In a −40 °C chamber, a microtome's blade holder slides 30 mm to and fro on this part and is clamped to it, while cuts press on the edge, 98 mm above the sliding face, with up to 50 N. From the part's centre, with the specimen at +y, four M5 × 70 screws at x ±19, y ±34 go down through a 60 × 100 mm spacer; the holder has a groove 58.2 mm wide and 10 mm deep that straddles the part, and its clamp screw moves from y −31 to −1. That screw pulls up a captive nut with a foot 17 mm wide and 6 mm high, reaching 7.5 mm behind the screw and 29 mm ahead, and a neck 7.8 mm wide, reaching 6 and 29 mm. It is wiped with ethanol; 200 a year.

The holder needs a straight rail and something to pull against, so I mill both from one 6061 block, 110 mm long and 22 mm high, and anodise it against ethanol and melt.

The upper 13 mm is a rail 58 mm wide, which leaves the holder 0.2 mm to slide. The 10 mm groove stays 3 mm clear of the 82 mm wide foot, so the holder sits on the rail's top face only.

From below, a pocket 18 mm wide and 6.3 mm deep takes the nut's foot. An 8 mm slot lets the neck through, and 15.7 mm of metal remains above for the nut to pull on. Slot and pocket also end the travel: the neck stops at y 28, the foot at −38.5. A 15 mm hole at the slot's rear end makes room for the neck there. The screw heads sink 6 mm, below the sliding face.

The model, in CadQuery:

```python
"""Bed."""

import cadquery as cq

CLEAR = {3: 3.4, 4: 4.5, 5: 5.5, 6: 6.6, 8: 9}

BED_L = 110
BED_H = 22
RIB = 58
SLOT_Y = (-31, 28)
BED_HOLES = [(x, y) for x in (-19, 19) for y in (-34, 34)]


def block(xs, ys, zs, r):
    return (
        cq.Workplane("XY", origin=(xs[0], ys[0], zs[0]))
        .box(xs[1] - xs[0], ys[1] - ys[0], zs[1] - zs[0], centered=False)
        .edges("|Z")
        .fillet(r)
    )


def slab(w, d, zs, r):
    return block((-w / 2, w / 2), (-d / 2, d / 2), zs, r)


result = (
    slab(82, BED_L, (0, 9), 6)
    .union(slab(RIB, BED_L, (9, BED_H), 2))
    .cut(block((-9, 9), (SLOT_Y[0] - 7.5, SLOT_Y[1] + 4), (0, 6.3), 7.5))
    .cut(block((-4, 4), SLOT_Y, (0, BED_H), 3.5))
    .cut(cq.Workplane("XY").center(0, SLOT_Y[0]).circle(15 / 2).extrude(BED_H))
    .faces(">Z")
    .workplane(origin=(0, 0, BED_H))
    .pushPoints(BED_HOLES)
    .cboreHole(CLEAR[5], 9.5, 6)
)
```
